An ophthalmoscope brings one of 28 correcting lenses before the examiner's eye by turning this disc. The powers are 0 to +10 D and −1 to −10 D in single steps, then +12, +15, +20, +40, −15, −20 and −25 D. It turns on a 6 mm hub whose seat is the datum; a plate 3.2 mm in front keeps it on. The sight line passes 16.8 mm from the axis, through a 2.9 mm peephole. A finger rim is fixed round it, with a recess 40.4 mm across and 1.8 mm deep whose ledge lies 0.7 mm in front of the datum; its key is 1.8 mm wide and reaches in to radius 19.35. The rim has 28 even scallops, one of them in line with the key; a sprung button, in the same direction from the axis as the sight line but 22 mm out, drops into them and stops the wheel at each lens. A number film, 0.2 mm thick, lies on the rear face with a 9.5 mm hole and a notch 3.1 mm wide out to radius 8.6. Fingers touch it in cleaning. 40,000 a year.

Setting 28 loose lenses in each of 40,000 discs would be 1.12 million operations a year, so all are moulded in one piece of clear acrylic from polished cavity faces.

The lenses are 3.2 mm across, a little wider than the peephole. On the 16.8 mm radius they stand 3.76 mm apart and leave 0.56 mm webs. Each is flat at the rear and curved in front only, so all the power lies in one half of the mould. The curves start 0.3 mm below the front face; even the +40 D lens rises only 0.1 mm, so a finger or a table touches the face first.

The disc is 40.2 mm across and 1.8 mm thick, to fill the rim's recess. A slot in its edge takes the rim's key and a raised key behind takes the film, so scallops, lenses and numbers agree. The hub is 3 mm long, which leaves 0.2 mm of end play.

The part in CadQuery (millimetres):

```python
"""Lens disc. One sunk lens for each power, plano on the examiner's side.

z = 0 is the disc's rear face, 0.7 mm in front of the hub's seat, and z points to the front.
WHEEL_Z and HUB_Z are heights from the lamp's axis; only their differences count here.
"""

import math

import cadquery as cq

PLAY = 0.1
WHEEL_Z = -11.2
RIM_T = 4
DIOPTRES = [*range(11), 12, 15, 20, 40, -25, -20, -15, *range(-10, 0)]
DISC_D, DISC_T, LENS_CIRCLE, EYE_LENS_D, ACRYLIC_N = 40.2, 1.8, 16.8, 3.2, 1.49
HUB_D = 6
HUB_Z = -9.7
DISC_HUB_D = 9.4
DISC_HUB_H = 3
TAB_W, TAB_L = 2, 0.9  # keys the scallops to the lenses
FILM_KEY_W = 3
FILM_KEY_R = 8.5
DISC_Z = WHEEL_Z + RIM_T - DISC_T


r, sunk = EYE_LENS_D / 2, 0.3

hub = cq.Workplane("XY", origin=(0, 0, HUB_Z - DISC_Z)).circle(DISC_HUB_D / 2).extrude(DISC_HUB_H)

# keys the numbers to the lenses
film_key = (
    cq.Workplane("XY", origin=(0, 0, -0.5))
    .box(FILM_KEY_R, FILM_KEY_W, 0.5, centered=(False, True, False))
    .edges("|Z")
    .fillet(0.6)
)

tab_notch = cq.Workplane("XY", origin=(-DISC_D / 2, 0, 0)).rect(2 * TAB_L, TAB_W).extrude(DISC_T)

disc = (
    cq.Workplane("XY")
    .circle(DISC_D / 2)
    .extrude(DISC_T)
    .union(hub)
    .union(film_key)
    .faces(">Z")
    .workplane(origin=(0, 0, 0))
    .hole(HUB_D + 2 * PLAY)
    .cut(tab_notch)
)

for i, power in enumerate(DIOPTRES):
    angle = math.radians(90 + i * 360 / len(DIOPTRES))
    place = (LENS_CIRCLE * math.cos(angle), LENS_CIRCLE * math.sin(angle), DISC_T - sunk)
    bulge = r**2 * power / (2000 * (ACRYLIC_N - 1))
    well = cq.Workplane("XZ", origin=place).moveTo(r, 0).lineTo(r, sunk).lineTo(0, sunk).lineTo(0, bulge)
    if power:
        curve = (r**2 + bulge**2) / (2 * bulge)  # negative for a hollow lens
        half = math.asin(r / curve) / 2
        well = well.threePointArc((curve * math.sin(half), bulge - curve * (1 - math.cos(half))), (r, 0))
    disc = disc.cut(well.close().revolve(360, (0, 0), (0, 1)))

result = disc
```
